The part holds an end-wall jaw on the base of a tray-forming tool and lets it move both lengthways and sideways.

- Datum: the upright face towards the jaw (y = 0, inwards positive), centre line x = 0, base top z = 0.
- Base: guide groove on the centre line, 14 mm wide, 2.5 deep. Its inner end comes to y = 80.5 at the shortest tray.
- Base clamp: one M8 on the centre line, at y = 31.5 to 66.5 over the travel; washer 16.6 mm.
- Nearest obstacle inwards: a block at y = 110.
- Jaw: carried on a key 33.9 mm high and 40 wide, centred on z = 80. One M8 clamp draws it on from the inside; it must shift 10 mm either way.
- Load: 50 N along y on the jaw, 92 mm below the key's centre.
- 200 a year; wiped wet.

Two slides at right angles suggest a plain L: one guide under the foot, one across the wall. I mill it all over from a slice of heavy 6061-T6 angle, which wastes less than a solid block, and anodise it.

Foot and wall are 10 mm thick and 40 mm wide, with a 10 mm root radius. The foot is 94 mm long, clear of the block. Its tongue is 13.9 mm wide and 2 high, and ends at 79 mm, short of the groove's end. The slot through it lets the clamp stand from 31.5 to 66.5 mm, and its ends are the stops.

A cross groove 34 mm high and 2 deep keeps the jaw level while the level slot gives ±10 mm. That slot leaves the wall weakest: 11 mm of width, 8 mm thick. The jaw's 4.6 N·m gives at most 4,600/117 = 39 MPa there, so no rib is needed.

The part in CadQuery (millimetres):

```python
"""End bracket. Origin: the middle of the heel; the foot runs along y."""

import cadquery as cq

CLEAR = {4: 4.5, 5: 5.5, 6: 6.6, 8: 9}  # ISO 273, medium
SLOT_W = CLEAR[8]
PLAY = 0.1
LEAD_IN = 0.5
BASE_T = 12
TONGUE_H = 2
END_GROOVE_W = 14
FOOT_T, BRACKET_H = 10, 106
END_W = 40
END_FOOT_L = 94
END_WALL_T = 10
END_ROOT_R = 10
END_BEVEL, END_EDGE = 3, 1.5
END_SLOT_OUT = 31.5
END_SLOT_IN = 66.5  # this and the line above: centres of the foot slot's round ends, from the heel
END_TONGUE, END_TONGUE_R = (12, 79), 5  # from the heel
KEY_Z = 92
KEY_H = 34
KEY_DEPTH = 2
KEY_SLOT_L = 20
END_TONGUE_W = END_GROOVE_W - PLAY
SIGNS = (1, -1)

bracket = (
    cq.Workplane("YZ")
    .lineTo(END_FOOT_L, 0)
    .lineTo(END_FOOT_L, FOOT_T)
    .lineTo(END_WALL_T + END_ROOT_R, FOOT_T)
    .tangentArcPoint((END_WALL_T, FOOT_T + END_ROOT_R), relative=False)
    .lineTo(END_WALL_T, BRACKET_H - END_EDGE)
    .lineTo(END_WALL_T - END_EDGE, BRACKET_H)
    .lineTo(0, BRACKET_H)
    .close()
    .extrude(END_W / 2, both=True)
)

# cross groove for the jaw key
key_groove = (
    cq.Workplane("YZ")
    .center(KEY_DEPTH / 2, KEY_Z - BASE_T)
    .rect(KEY_DEPTH, KEY_H)
    .extrude(END_W / 2, both=True)
)
bracket = bracket.cut(key_groove)

# the wall's top corners
corners = (
    cq.Workplane("XZ")
    .pushPoints([(s * END_W / 2, BRACKET_H) for s in SIGNS])
    .polygon(4, 2 * END_BEVEL)
    .extrude(-END_WALL_T)
)
bracket = bracket.cut(corners)
bracket = bracket.edges("|Z").edges(">Y").chamfer(END_BEVEL)

# guide tongue
tongue = (
    cq.Workplane("XY")
    .center(0, sum(END_TONGUE) / 2)
    .rect(END_TONGUE_W, END_TONGUE[1] - END_TONGUE[0])
    .extrude(-TONGUE_H)
    .edges("|Z")
    .fillet(END_TONGUE_R)
    .faces("<Z")
    .edges()
    .chamfer(LEAD_IN)
)
bracket = bracket.union(tongue)

foot_slot = (
    cq.Workplane("XY", origin=(0, 0, FOOT_T))
    .center(0, (END_SLOT_IN + END_SLOT_OUT) / 2)
    .slot2D(END_SLOT_IN - END_SLOT_OUT + SLOT_W, SLOT_W, 90)
    .extrude(-FOOT_T - TONGUE_H)
)
key_slot = (
    cq.Workplane("XZ")
    .center(0, KEY_Z - BASE_T)
    .slot2D(KEY_SLOT_L + SLOT_W, SLOT_W)
    .extrude(-END_WALL_T)
)

result = bracket.cut(foot_slot).cut(key_slot)
```
